Cables rise through the middle of a robot's turning base. Where they come out, dust must be kept from the shaft seal and from the gap between fixed and turning parts. Heights are from the turret's top face.

- The turret has an 84 mm H7 bore, 9 mm deep, round the turning axis. The shaft seal lies just below its floor.
- A fixed steel tube, 60 mm outside and 54 inside, ends level with the top face. The turret turns ±180 degrees round it.
- A motor's square flange lies on the top face, with its nearest edge 35 mm from the axis. The motor is fitted afterwards.
- A rubber grommet for a 54 mm hole, 20 mm deep, closes round the 29 mm cable bundle and must turn with the turret.
- No sharp edge may face the cables.
- Foam dust, IP54; 300 a year.

The part must turn with the turret, so it sits in the turret's bore and reaches over the fixed tube like a roof. Its flange is 84.08 mm across, a drive fit that needs no screws. At 8 mm thick it lies 1 mm below the top face, so the motor's flange can pass over it.

Above the flange the body shrinks to 68 mm across. That leaves 1 mm to the motor's edge at 35 mm from the axis.

Inside, a 62 mm bore runs over the tube with 1 mm all round and ends 2 mm above its mouth. From there the bore is 54 mm, level with the tube's own, for 30 mm. The grommet takes the top 20 mm of it.

It carries only the cables, so it is turned from 6061-T6 tube. The bore has 0.5 mm chamfers at both ends and where it narrows, and the grommet covers the top one.

CAD program (FreeCAD, mm):

```python
"""Harness neck. z = 0 is the flange's underside, on the floor of the turret's bore, 9 mm below the top face."""

import FreeCAD as App
import Part
from FreeCAD import Vector

LEAD_IN = 0.5
DRIVE_FIT = 0.08
HARNESS_NECK = {"outer": [(84 + DRIVE_FIT, 8), (68, 33)], "inner": [(62, 11), (54, 30)]}  # it turns with the turret, and roofs the tube's mouth and seal


def turn_about_z(profile):
    """Revolves a half section of (radius, height) about the Z axis."""
    points = [Vector(r, 0, z) for r, z in profile]
    face = Part.Face(Part.makePolygon(points + points[:1]))
    return face.revolve(Vector(0, 0, 0), Vector(0, 0, 1), 360)


def stepped(steps, inside=False):
    """(radius, z) along stepped diameters, with a lead-in on every outer corner."""
    s, z, line = -1 if inside else 1, 0, []
    for k, (d, length) in enumerate(steps):
        low, high = (not 0 <= j < len(steps) or s * (d - steps[j][0]) > 2 * LEAD_IN for j in (k - 1, k + 1))
        line += [(d / 2 - s * LEAD_IN, z), (d / 2, z + LEAD_IN)] if low else [(d / 2, z)]
        z += length
        line += [(d / 2, z - LEAD_IN), (d / 2 - s * LEAD_IN, z)] if high else [(d / 2, z)]
    return line


steps = HARNESS_NECK

result = turn_about_z(stepped(steps["outer"]) + stepped(steps["inner"], True)[::-1])
Part.show(result)
```
